Six of these bring the light of small lamps on a circuit board to the face of a sealed handheld instrument, so 24,000 a year are needed, for −10 to +50 °C. Measured back from the face, the wall is 2.5 mm thick with round-ended slots 4.8 × 2.8 mm, and the board lies at 7 mm; each lamp on it needs a room 3.2 × 1.7 mm and 1.4 mm high, and from centre to centre two slots are 6.2 mm apart across their short sides, and the other four stand end to end in a row, 8 mm apart. At two of the six places a 2 mm rubber sheet covers the board, and its hole of 6.0 × 3.8 mm must close tightly round the piece.

Clear polycarbonate carries the light and can be moulded in one piece with no undercut. The tip is 4.6 × 2.6 mm, 0.1 mm smaller than the slot on each side, which leaves room for adhesive. It ends level with the face, and its edge is rounded by 0.4 mm.

Behind the wall the piece widens to a block of 6.4 × 4.2 mm. The shoulder, at least 0.7 mm wide, sets the depth and gives the bond a flat seat. The same block is 0.4 mm larger than the hole in the rubber sheet, so the sheet grips it. Where two pipes stand 6.2 mm apart, 2 mm remains between their blocks; in the row of four it is 1.6 mm, the least.

The foot stops 0.2 mm short of the board, so the board never pushes the pipe out. A pocket 3.4 × 2 mm and 1.3 mm deep fits over the lamp and catches its light from the sides too. All sides have 1° of draft.

The model, in CadQuery:

```python
"""Light pipe."""

import cadquery as cq

WALL = 2.5
DRAFT = 1
LAMP = (4.6, 2.6)
KEY_BOARD_Y = 7
PIPE, PIPE_POCKET, PIPE_FOOT = (6.4, 4.2), (3.4, 2, 1.3), KEY_BOARD_Y - 0.2

pipe = (
    cq.Workplane("XZ", origin=(0, PIPE_FOOT, 0))
    .placeSketch(cq.Sketch().rect(*PIPE).vertices().fillet(0.8))
    .extrude(PIPE_FOOT - WALL, taper=DRAFT)
)
lamp = (
    cq.Workplane("XZ", origin=(0, WALL, 0))
    .slot2D(*LAMP)
    .extrude(WALL, taper=DRAFT)
)
pocket = (
    cq.Workplane("XZ", origin=(0, PIPE_FOOT, 0))
    .placeSketch(cq.Sketch().rect(*PIPE_POCKET[:2]).vertices().fillet(0.3))
    .extrude(PIPE_POCKET[2], taper=DRAFT)
)

result = pipe.union(lamp).faces("<Y").edges().fillet(0.4).cut(pocket)
```
